This jaw slides radially in a 100 mm scroll chuck and, with two others at 120°, grips bar from 3 to 35 mm; it should also hold rings from inside. Depths count from the chuck's front face. The guide is 15 mm wide down to 3.54 mm, narrows to 10 mm between two rails down to 8.46 mm, and is 16 mm wide below. The scroll's rib is an involute of 6 mm pitch on a base circle of 0.95 mm radius, opening outward anticlockwise as seen from the front, 2.9 mm wide, between 13.2 and 16.4 mm deep, with edge radii from 18.5 to 35 mm. When the gripping edge is 8 mm from the axis, ribs cross this jaw at 22 and 28 mm. The grip is up to 3.3 kN, on hard and rough work, amid chips and coolant. One is needed per chuck, 1,000 a year.

Hard work and chips wear the gripping faces, so the jaw is milled from O1 tool steel, hardened, and ground where it grips and slides.

It is 14.96 mm wide and 41 mm long. Grooves 5 mm high in its sides take the rails and leave a 9.7 mm web between them.

Underneath are six teeth, 3 mm high. The first is 5 mm from the gripping edge and the rest follow at 6 mm, which puts them midway between ribs at 22 and 28 mm. Each is 2.9 mm thick in a 3.1 mm gap. Their outer faces are curved to 18 mm and their inner faces to 35 mm, so they fit the rib anywhere along its spiral, and they are shifted 0.95 mm sideways to follow the involute.

The front is a 120° wedge with a 2.4 mm land, so three jaws close to about 1.4 mm. Two steps, 7.5 mm high, face outward to hold rings. Shallow grooves cross the gripping faces.

CAD program (build123d, mm):

```python
"""Jaw one.

The origin is at the gripping edge, level with the roots of the teeth, 13 mm below the chuck's front face.
x points outward along the guide, and z out of the front face.
"""

from math import pi, radians, tan
from build123d import *

PLAY = 0.04
GUIDE_W = 15
TONGUE = (4.5, 9.5)
SPIRAL_PITCH = 6
SPIRAL_R = 22
SPIRAL_W = 2.9
SPIRAL_BASE = SPIRAL_PITCH / (2 * pi)
JAW_L, JAW_W, JAW_WEB, JAW_LOW, JAW_LAND, JAW_R = 41, GUIDE_W - PLAY, 9.7, 16.5, 2.4, 8
JAW_RISERS, JAW_STEP, REVERSE_RISERS, REVERSE_STEP = (27, 11.5), 7.5, (14.5, 30), 5
JAW_TEETH, TOOTH_H, TOOTH_RADII = 6, 3, (35, 18)
SERRATION_W, SERRATION_DEPTH, SERRATION_PITCH = 1.2, 0.6, 5
JAW_BEVEL = (JAW_W - JAW_LAND) / 2 * tan(radians(30))
UP = (Align.CENTER, Align.CENTER, Align.MIN)
CUT = Mode.SUBTRACT


def tooth_places(number):
    """Middles of a jaw's teeth, from its tip: each jaw's lie a third of a pitch further out."""
    first = SPIRAL_R - JAW_R + SPIRAL_PITCH * ((number - 1) / 3 - 1.5)
    return [first + k * SPIRAL_PITCH for k in range(JAW_TEETH)]


def jaw_steps(reverse):
    """Each step's riser, from the tip, and its floor and top."""
    risers, step = (REVERSE_RISERS, REVERSE_STEP) if reverse else (JAW_RISERS, JAW_STEP)
    return [(x, JAW_LOW + k * step, JAW_LOW + (k + 1) * step) for k, x in enumerate(risers)]


number = 1
reverse = False

steps = jaw_steps(reverse)
top = steps[-1][2]
with BuildPart() as jaw:
    Box(2 * JAW_L, JAW_W, JAW_LOW, align=UP)
    for x, floor, roof in steps:
        groove = SERRATION_DEPTH if reverse else -SERRATION_DEPTH
        middle = (floor + roof) / 2
        levels = (floor, floor + SERRATION_W, middle, middle + SERRATION_W, roof)
        for z0, z1, inset in zip(levels, levels[1:], (groove, 0, groove, 0)):
            with BuildSketch(Plane.XY.offset(z0)):
                Rectangle(2 * JAW_L, JAW_W)
                with Locations((-JAW_R, 0)):
                    Circle(JAW_R + x + inset, mode=CUT if reverse else Mode.INTERSECT)
            extrude(amount=z1 - z0)
    for x in tooth_places(number):
        with BuildSketch():
            with Locations((x + SPIRAL_W / 2 - TOOTH_RADII[1], SPIRAL_BASE)):
                Circle(TOOTH_RADII[1])
            with Locations((x - SPIRAL_W / 2 - TOOTH_RADII[0], SPIRAL_BASE)):
                Circle(TOOTH_RADII[0], mode=CUT)
        extrude(amount=-TOOTH_H)
    with BuildSketch():
        half = [(0, JAW_LAND / 2), (JAW_BEVEL, JAW_W / 2), (JAW_L, JAW_W / 2)]
        Polygon(*[(x, -y) for x, y in half], *half[::-1], align=None)
        with Locations((-JAW_R, 0)):
            Circle(JAW_R + JAW_L, mode=Mode.INTERSECT)
    extrude(amount=top, both=True, mode=Mode.INTERSECT)
    with Locations(*[(0, side * (JAW_WEB + JAW_W) / 2, TONGUE[0]) for side in (-1, 1)]):
        Box(2 * JAW_L, JAW_W, TONGUE[1] - TONGUE[0], align=UP, mode=CUT)
    with Locations(*[(0, 0, (JAW_LOW if reverse else top) - k * SERRATION_PITCH) for k in (1, 2)]):
        Box(2 * SERRATION_DEPTH, JAW_W, SERRATION_W, align=UP, mode=CUT)

result = jaw.part
```
